A pallet truck's leg ends in a load roller, and this part holds one end of the roller's axle. The leg is a steel box 70 wide and 50 high, its underside 20 above the floor. Measured from the leg's end face, the 20 mm axle lies 44 ahead and 38 above the floor. The roller is 76 across and 66 wide, and runs between two of these parts, one on each side face of the leg. A plate 8 thick and 50 high closes the housing, its outer face 94 ahead.

Each part carries up to 4.5 kN upwards from the axle. A fork's bar moves up and down 19 mm outside the leg's side face, and the axle's end needs 4.6 mm beyond this part. The floor is concrete with slight ramps. We need 600 a year.

The part is a short cantilever in the plane of a plate, so I laser-cut it from S355 and weld it to the leg. It is 8 mm thick. With the axle's end that leaves 6.4 mm to the passing bar; 12 mm would leave 2.4.

It runs 61 mm back along the leg for weld length. At the leg's end, 4.5 kN × 44 mm on a section 8 x 51 gives about 57 MPa, and the axle presses on its hole with 4,500 / (20 × 8) = 28 MPa.

The lower edge lies 18 above the floor and dips to 9 under the axle. That leaves 19 mm of steel below the finished hole where a straight edge would leave 10, and still clears the floor. Welding pulls the two sides out of line, so the axle holes of a pair are drilled and reamed together to 20 mm afterwards. A hole cut at its finished 20 mm would leave nothing to ream, so the laser cuts it at 16; that leaves 2 mm a side to bring the pair into line. The piece is 155 long, which fits the tumbler, and it is deburred there.

CAD program (CadQuery, mm):

```python
"""Roller cheek. x runs along the leg, whose end face is at x = 1064; y is the height above the floor."""

import cadquery as cq

LEG_H = 50
LEG_TOP = 70
LEG_END = 1158
HOUSING_T, HOUSING_FROM = 8, 1003
ROLLER_X = 1108
ROLLER_D = 76
PILOT_D = 16  # drilled and reamed to the axle's 20 with its twin, after welding

low = LEG_TOP - LEG_H

result = (
    cq.Workplane("XY")
    .polyline([
        (HOUSING_FROM, low - 2),
        (ROLLER_X - 45, low - 2),
        (ROLLER_X - 10, 9),
        (ROLLER_X + 10, 9),
        (LEG_END, low - 2),
        (LEG_END, LEG_TOP),
        (HOUSING_FROM, LEG_TOP - 2),
    ])
    .close()
    .extrude(HOUSING_T)
    .edges("|Z").edges("<Y").fillet(20)
    .edges("|Z").edges("<X").edges(">Y").fillet(3)
    .faces(">Z").workplane(origin=(ROLLER_X, ROLLER_D / 2, 0))
    .hole(PILOT_D)
)
```
